A prosthetic hand's soft palm skin needs a stiff backing, so that a gripped object pressing with 40 N doesn't push it into the drives. Measure x toward the thumb, y toward the back of the hand and z up from the socket's end, in mm. The palm's outside is 50 wide at z 32, 77 at z 58 and 83 at z 100, with its front at y −23.7, −20.4 and −16.5. The silicone skin fills the outer 1.5 of that, from z 28 to between 94 and 102. It hooks in with seven 3 mm studs: two on the thumb side at z 82.5 and 90, two opposite at z 72 and 90, three across the front at z 93 to 96. The frame's front face is at y 3, with M2 threads at x 18.6, z 90; x −19.1, z 88; and x −17.5, z 58.5. At the upper two, only bosses 4.6 across reach that face. Finger drives reach y −12. The index finger's motor, 12 across, passes the first thread with its axis at x 27.5, y 4.7. The thumb's swivel motor, also 12 across, lies across the palm at z 48 from x 10 to −25 and reaches y −14.5. The hard back shell begins at y 11 up to z 80, and slants to y 1.1 at z 92. The thumb's bellows passes through from x 0 outward, z 31 to 78. Yearly need: 500.

The shell follows a sculpted palm and wraps round both sides, with stud holes pointing in seven directions. A mould would need several moving cores for 500 hidden pieces, so I print it in glass-filled PA12 powder, where none of that matters.

The wall is 2 thick, directly under the skin. At z 100 its inner face is at y −13 in the middle of the palm, 1 clear of the finger drives. The swivel motor's outer end is 1.2 from the wall.

A wall 1.4 thick in plain PA12 is too soft for the 40 N. At the edge of the thumb's opening, in front of the swivel motor, it hangs 19.4 out from the nearest well, 16.3 across and 10.5 down. A strip 30 wide, in PA12 of 1700 MPa, bends there by 40 × 19.4³ / (3 × 1700 × 6.9) = 8.3, and the gap is 3.5. At the motor's outer end, 12.9 from the same well, it bends 2.4 in the gap of 1.2. So the wall is 2, in glass-filled PA12 of 3200 MPa, and 1.4 only within 3 of each stud hole's centre and within 5 of x −25, z 48, where the motor ends. At the opening it bends 40 × 19.4³ / (3 × 3200 × 20) = 1.5 in a gap of 2.9. At the motor's end it bends 40 × (12.9³ − 5³) / (3 × 3200 × 20) + 40 × 5³ / (3 × 3200 × 6.9) = 0.5, and the gap stays 1.2. Between the upper wells, 37.7 apart, a strip 20 wide held at both ends bends 40 × 37.7³ / (192 × 3200 × 13.3) = 0.3 in the gap of 1. The little finger's drive block comes closest, with a corner 0.8 from the wall at x −34, z 76. The shell's turned side shares the load there between the two wells on that side, at most 16.4 across, and the wall bends 20 × 16.4³ / (3 × 3200 × 20) = 0.5.

Three round wells carry the load to the frame. Each is 6.2 across and stands on the frame's face at y 3. A 4.3 bore lets an M2 cap head of 3.8 down to a floor 1.5 thick, so the screws stay short and the heads lie under the skin. With a square foot, the well at x 18.6 passes the index finger's motor by only 0.05, and a powder print can be 0.2 out. So each foot has a 0.8 chamfer all round, which leaves 0.3 there, and a foot 4.6 across, as wide as the bosses.

The stud holes are 3.1, an easy fit for 3 mm silicone. The thumb's corner is cut away from x −1.2 outward and up to z 79, just outside the bellows.

The model, in build123d:

```python
"""Palm shell. The stiff lining under the skin"""

import functools
import math
from bisect import bisect
from build123d import *

CLEAR = {1.6: 1.8, 2: 2.2, 2.2: 2.5, 2.5: 2.7, 3: 3.4}
SEAM = 0.1  # between covers
FAR = 150
WRIST_TOP = 28
PALM = [
    (24, -24, 24, -24, 24, 2, 2),
    (28, -24, 24, -24, 24, 2, 2),
    (32, -24.5, 25.5, -23.7, 23.7, 2.1, 2.1),
    (40, -30.5, 32, -22, 23, 2.8, 2.7),
    (48, -35.5, 36.5, -20.5, 22.5, 3.4, 3.1),
    (58, -38, 39, -19, 22, 4, 3.4),
    (77, -40, 41, -17.5, 21, 4.6, 3.6),
    (100, -41.5, 41.5, -16.5, 20, 5, 4),
    (118, -41.5, 41.5, -16, 18.7, 5, 4.3),
    (134, -41, 41, -16, 16.5, 5, 4.3),
]
PALM_WIDEST_Y, PALM_STEP = -4, 2.75
WALL, LINING = 1.5, 2.9  # depth of the outer covers, and of what lies under them
STIFF = 3.5  # depth of the shell's inner face: 2 thick, in glass-filled PA12, it bears 40 N
STUD_ROOM, MOTOR_END = 3, (-25, 48, 5)  # where the shell stays at LINING: radius round each stud; x, z and radius at the swivel motor's end
KNUCKLE_BULGE = (1.2, 6.5, 13, 7)  # high, wide, long, below the knuckle
THUMB_BALL = (20, 58, 1.4, 23, 24)  # x, z, high, half wide, half long
BACK_EDGE = [(1.1, FAR), (1.1, 92, 12), (11, 80, 16), (11, 40, 11.5), (40, 40), (40, FAR)]  # y, z
SKIN_EDGE = [(-43, 94), (-20, 98), (0, 100.4), (20, 101.4), (43, 101.8)]
LINING_EDGE_Y = 8.5
SKIN_STUDS = [(90, 0), (90, 180), (82.5, 8), (72, 166), (93, 235), (95, 270), (96, 305)]  # z, turn
SKIN_STUD_D = 3
BUTTON_Z = 98.5
BUTTON_FLANGE_T = 0.7
BUTTON_MOUND = (0, BUTTON_Z, 0.7, 12, 15)
LINING_SCREWS = [(18.6, 90), (-19.1, 88), (-17.5, 58.5)]
WELL_D, WELL_BORE, WELL_FLOOR = 6.2, 4.3, 1.5
WELL_CHAMFER = 0.8  # round the foot, to clear the index finger's motor
THUMB_GATE = [(-1.2, 79, 19), (-1.2, 38, 10), (6, 31), (6, 20), (60, 20), (60, 79)]  # opening of the palm shell
FINGERS = {
    "index": (29.3, 2, 124, 3, 33, 48),
    "middle": (9.7, 4, 126.5, 0, 38, 48),
    "ring": (-11.3, 4, 124, -3, 33, 48),
    "little": (-31.3, 2, 121, -5, 28, 35),
}
CHASSIS_FRONT = 3
Y = Vector(0, 1, 0)
CUT, KEEP = Mode.SUBTRACT, Mode.INTERSECT


def polar(r, degrees):
    return r * math.cos(math.radians(degrees)), r * math.sin(math.radians(degrees))


def side(x=0):
    """Sketch plane for (y, z); it extrudes toward +x."""
    return Plane.YZ.offset(x)


def front(y=0):
    """Sketch plane for (x, z); it extrudes toward -y."""
    return Plane.XZ.offset(-y)


def sheet(edges):
    face = Face(Wire(edges))
    return face if face.normal_at().Z > 0 else -face


def belt(discs):
    """The face inside a belt that runs anticlockwise round discs; a negative radius presses in from outside."""
    runs = []
    for (ax, ay, ar), (bx, by, br) in zip(discs, discs[1:] + discs[:1]):
        heading = math.atan2(by - ay, bx - ax) + math.asin((ar - br) / math.hypot(bx - ax, by - ay))
        out = Vector(math.sin(heading), -math.cos(heading))
        runs.append((Vector(ax, ay) + out * ar, Vector(bx, by) + out * br))
    edges = []
    for (a, b), (c, _) in zip(runs, runs[1:] + runs[:1]):
        edges.append(Edge.make_line(a, b))
        if (c - b).length > 1e-6:
            edges.append(Edge.make_tangent_arc(b, b - a, c))
    return sheet(edges)


def profile(corners):
    """A polygon, rounded at the corners that give a radius."""
    discs = []
    for k, corner in enumerate(corners):
        at = Vector(*corner[:2])
        a, b = ((Vector(*corners[i % len(corners)][:2]) - at).normalized() for i in (k - 1, k + 1))
        r = corner[2] if len(corner) > 2 else 0
        centre = at + (a + b).normalized() * (r / math.sin(math.acos(a.dot(b)) / 2)) if r else at
        discs.append((centre.X, centre.Y, math.copysign(r, b.cross(a).Z)))
    return belt(discs)


def under(curve, shift=0, floor=0):
    """The face between a smooth curve and a floor."""
    top = [Vector(a, b + shift) for a, b in curve]
    corners = [top[-1], Vector(top[-1].X, floor), Vector(top[0].X, floor), top[0]]
    return sheet([Edge.make_spline(top), *(Edge.make_line(p, q) for p, q in zip(corners, corners[1:]))])


def through(plane, face):
    """A sketch drawn through everything, as a tool."""
    return Solid.extrude(plane.offset(-FAR) * face, plane.z_dir * 2 * FAR)


def drill(at, along, d, depth, mouth=0, blind=False):
    """A hole from a face, countersunk to the mouth's diameter; a blind one ends in the drill's point."""
    rim = [(mouth / 2, 0), (d / 2, (mouth - d) / 2)] if mouth else [(d / 2, 0)]
    section = Plane.XZ * profile([(0, 0), *rim, (d / 2, depth), (0, depth + 0.3 * d * blind)])
    add(Plane(at, z_dir=along) * Solid.revolve(section, 360, Axis.Z), mode=CUT)


def blend(rows, z):
    """The row at z, on curves that pass through the given rows and never overshoot them."""
    k = min(max(bisect([r[0] for r in rows], z) - 1, 0), len(rows) - 2)
    h = rows[k + 1][0] - rows[k][0]
    t, row = (z - rows[k][0]) / h, []
    for c in range(1, len(rows[0])):
        before, here, after = ((rows[i + 1][c] - rows[i][c]) / (rows[i + 1][0] - rows[i][0]) for i in (max(k - 1, 0), k, min(k + 1, len(rows) - 2)))
        p, q = (2 * here * s / (here + s) if here * s > 0 else 0 for s in (before, after))
        row.append((1 + 2 * t) * (1 - t) ** 2 * rows[k][c] + t * (1 - t) ** 2 * h * p + t * t * (3 - 2 * t) * rows[k + 1][c] + t * t * (t - 1) * h * q)
    return row


def oval(turn, full):
    c, s = polar(1, turn)
    r = (abs(c) ** full + abs(s) ** full) ** (-1 / full)
    return r * c, r * s


def sunk(surface, z, turn, depth):
    """The point of the section at z that lies depth under a surface."""
    at = surface(z, turn)
    normal = (surface(z, turn + 0.5) - surface(z, turn - 0.5)).cross(surface(z + 0.5, turn) - surface(z - 0.5, turn)).normalized()
    return at - Vector(normal.X, normal.Y, 0) * (depth / (1 - normal.Z**2))


def lofted(surface, stations, depth=0, count=12):
    """A solid through sections of surface(z, turn); turns of 0 to 180 degrees are its back."""
    sections = []
    for z in stations:
        ring = [sunk(surface, z, 180 * k / count, depth) if depth else surface(z, 180 * k / count) for k in range(2 * count)]
        halves = []
        for points, way in ((ring[: count + 1], 1), (ring[count:] + ring[:1], -1)):
            ends = [Y * way * (points[1] - points[0]).length, -Y * way * (points[-1] - points[-2]).length]
            halves.append(Edge.make_spline(points, ends, parameters=list(range(count + 1)), scale=False))
        sections.append(Wire(halves))
    return Solid.make_loft(sections)


def mound(x, z, at_x, at_z, high, wide, long):
    return high * math.exp(-math.hypot((x - at_x) / wide, (z - at_z) / long) ** 5)


def palm_surface(z, turn):
    x0, x1, y0, y1, full_front, full_back = blend(PALM, z)
    back = turn % 360 < 180
    c, s = oval(turn, full_back if back else full_front)
    x, y = (x0 + x1) / 2 + c * (x1 - x0) / 2, PALM_WIDEST_Y + abs(s) * ((y1 if back else y0) - PALM_WIDEST_Y)
    high, wide, long, below = KNUCKLE_BULGE
    bulge = sum(high * math.exp(-(((x - f[0]) / wide) ** 2) - ((z - f[2] + below) / long) ** 2) for f in FINGERS.values())
    return Vector(x, y + (bulge + mound(x, z, *BUTTON_MOUND) if back else -mound(x, z, *THUMB_BALL)) * s * s, z)


@functools.cache
def palm_body(depth=0):
    steps = round((PALM[-1][0] - PALM[0][0]) / PALM_STEP)
    return lofted(palm_surface, [PALM[0][0] + k * PALM_STEP for k in range(steps + 1)], depth, 36)


def back_zone(grow=0):
    """What the back shell covers."""
    edge = profile(BACK_EDGE)
    return through(side(), sheet(edge.outer_wire().offset_2d(grow, Kind.INTERSECTION).edges()) if grow else edge)


def skin_stud_seats():
    """On the skin's inside, looking inward."""
    return [Plane(sunk(palm_surface, *at, WALL), z_dir=sunk(palm_surface, *at, WALL) - palm_surface(*at)) for at in SKIN_STUDS]


with BuildPart() as wells:
    section = profile([(0, 0), (WELL_D / 2 - WELL_CHAMFER, 0), (WELL_D / 2, WELL_CHAMFER), (WELL_D / 2, FAR), (0, FAR)])
    for x, z in LINING_SCREWS:
        add(Plane((x, CHASSIS_FRONT, z), z_dir=-Y) * Solid.revolve(Plane.XZ * section, 360, Axis.Z))
    add(palm_body(WALL + BUTTON_FLANGE_T), mode=KEEP)
with BuildPart() as thinned:  # room for the studs' heads and the swivel motor's end
    x, z, r = MOTOR_END
    add(Plane((x, CHASSIS_FRONT, z), z_dir=-Y) * Solid.make_cylinder(r, FAR))
    add([seat * Solid.make_cylinder(STUD_ROOM, LINING) for seat in skin_stud_seats()])
    add(palm_body(LINING), mode=KEEP)
with BuildPart() as shell:
    add(palm_body(WALL))
    extrude(front(LINING_EDGE_Y - SEAM) * under(SKIN_EDGE, -SEAM, WRIST_TOP + 2 * SEAM), FAR, mode=KEEP)
    add(palm_body(STIFF), mode=CUT)
    add(thinned.part, mode=CUT)
    add(back_zone(2 * SEAM), mode=CUT)
    extrude(front() * profile(THUMB_GATE), FAR, both=True, mode=CUT)
    add(wells.part)
    for x, z in LINING_SCREWS:
        drill((x, CHASSIS_FRONT, z), -Y, CLEAR[2] + 2 * SEAM, WELL_FLOOR)
        drill((x, CHASSIS_FRONT - WELL_FLOOR, z), -Y, WELL_BORE, FAR)
    for seat in skin_stud_seats():
        drill(seat.origin - seat.z_dir * WALL / 2, seat.z_dir, SKIN_STUD_D + SEAM, LINING)

result = shell.part
```
